Three linear axes of a laboratory sampler each need their toothed belt joined and fixed to the moving carriage. One part should serve all three: 450 a year.

The belt is 6 mm wide and 1.38 mm thick over its teeth, which have a 2 mm pitch. It is an open length, and both ends meet here. Datum is the carriage's flat mounting face and the belt's mid-plane, which stands square to it. The belt's centre line runs 8.4 mm from the face. Two M3 screws pass through the face, 12 mm apart along the belt and 5 mm from its mid-plane on the toothed side. Depending on the axis, the far end takes a nut (5.5 mm across flats, 2.4 mm high) or a cap head (5.5 x 3 mm), which may not protrude.

Room: 16 mm from the face, 11 mm on the toothed side, 4.9 mm on the back. Peak pull is 75 N in either direction, in a dry room. The fitter must be able to lay the belt in by hand.

Small teeth inside a blind slot are awkward to mill, and 450 pieces a year do not carry a mould. Printed from PA12 powder, the slot needs no support.

The body is 24 x 12.2 x 14 mm. Its slot opens toward the carriage, so both belt ends are laid in sideways and the mounting face, or on one axis a thin plate before it, then shuts them in. The slot is 11.6 mm deep, which leaves 0.2 mm between the belt and the slot's floor. Toward the face 5.4 mm stay free: the face keeps the belt from leaving the slot, but the flanges of the pulleys hold its line. Eleven ribs at 2 mm pitch, 0.7 mm high, stand in the gaps between the belt's teeth. They taper from 0.9 mm at the foot to 0.5 mm at the tip, since the gaps between the rounded teeth narrow the same way. Each end has five of its own: even reckoned at the width of the tip, they carry 75 N / (5 x 0.5 x 6 mm) = 5.0 MPa in shear.

The belt has to go in by hand, and printed PA12 can stray by 0.2 mm. A slot of 1.38 mm, exactly the belt's thickness, would leave nothing for that, and straight ribs of 0.9 mm would be 0.1 mm wider than the belt's gaps of about 0.8 mm. So the slot is 1.6 mm wide, with the extra 0.22 mm on the side of the belt's back: printed 0.2 mm too narrow, it still takes the belt. Printed 0.2 mm too thick, the tip of a rib is 0.7 mm wide and still enters its gap. With the belt against the back wall the ribs still overlap its teeth by 0.7 - 0.22 = 0.48 mm.

Two 3.4 mm holes end in hexagonal pockets, 5.9 mm across flats and 3.2 mm deep. They hold a nut from turning and also swallow a cap head, so one part fits all three axes.

CAD program (build123d, mm):

```python
"""Belt clamp. Both ends of the belt lie in a toothed slot. The carriage's mounting face (z = 0) closes it, or on one axis a thin plate before that face. The belt's mid-plane is y = 0, its teeth point to -y."""

from build123d import *

UNC_6 = 3.5  # 6-32 UNC
CLEARANCE = {2: 2.4, 2.2: 2.7, 2.5: 2.9, 3: 3.4, UNC_6: 4, 4: 4.5, 5: 5.5, 6: 6.6}
BELT_PITCH = 2
BELT_W = 6
BELT_T = 1.38
BELT_OFF, GRIP_SCREW_IN, GRIP_SCREWS, GRIP_L, GRIP_H, GRIP_POCKET, GRIP_TOOTH = 8.4, 5, 12, 24, 14, 3.2, (0.9, 0.5, 0.7)  # a rib's width at foot and tip, and its height
GRIP_SLOT = 1.6  # the belt goes in by hand, even if the print strays by 0.2


def about(size, middle=0):
    return middle - size / 2, middle + size / 2


def pair(apart):
    return [Pos(-apart / 2, 0), Pos(apart / 2, 0)]


CUT = Mode.SUBTRACT


def outline(corners):
    """A face through corners (x, y), or (x, y, radius) where the corner is rounded."""
    with BuildSketch() as sketch:
        Polygon(*[corner[:2] for corner in corners], align=None)
        for corner in corners:
            if len(corner) > 2:
                fillet(sketch.vertices().sort_by_distance(corner[:2])[0], corner[2])
    return sketch.sketch


def rectangle(x, y, radius=0):
    return [(u, v, radius)[:3 if radius else 2] for u, v in ((x[0], y[0]), (x[1], y[0]), (x[1], y[1]), (x[0], y[1]))]


def prism(plane, corners, span, mode=Mode.ADD):
    """Extrudes an outline on plane over span, measured along the plane's normal."""
    extrude(plane.offset(span[0]) * outline(corners), span[1] - span[0], dir=plane.z_dir, mode=mode)


def block(x, y, z, radius=0, mode=Mode.ADD):
    prism(Plane.XY, rectangle(x, y, radius), z, mode)


GRIP_OUTLINE = rectangle(about(GRIP_L), (-GRIP_SCREW_IN - 4, 3.2), 1)

floor, teeth = BELT_OFF + BELT_W / 2 + 0.2, int(GRIP_L / BELT_PITCH)
wall, (foot, tip, high) = -BELT_T / 2, GRIP_TOOTH  # the ribs stand on the wall at the belt's toothed side
with BuildPart() as part:
    prism(Plane.XY, GRIP_OUTLINE, (0, GRIP_H))
    block(about(GRIP_L), (wall, wall + GRIP_SLOT), (0, floor), mode=CUT)
    for k in range(1, teeth):
        x = (k - teeth / 2) * BELT_PITCH
        prism(Plane.XY, [(x - foot / 2, wall), (x + foot / 2, wall), (x + tip / 2, wall + high), (x - tip / 2, wall + high)], (1, floor))
    with Locations(*[Pos(0, -GRIP_SCREW_IN, GRIP_H) * p for p in pair(GRIP_SCREWS)]):
        Hole(CLEARANCE[3] / 2)
    with BuildSketch(Plane.XY.offset(GRIP_H)) as pockets:
        with Locations(*[Pos(0, -GRIP_SCREW_IN) * p for p in pair(GRIP_SCREWS)]):
            RegularPolygon(5.9 / 2, 6, major_radius=False)
    extrude(pockets.sketch, -GRIP_POCKET, mode=CUT)

result = part.part
```
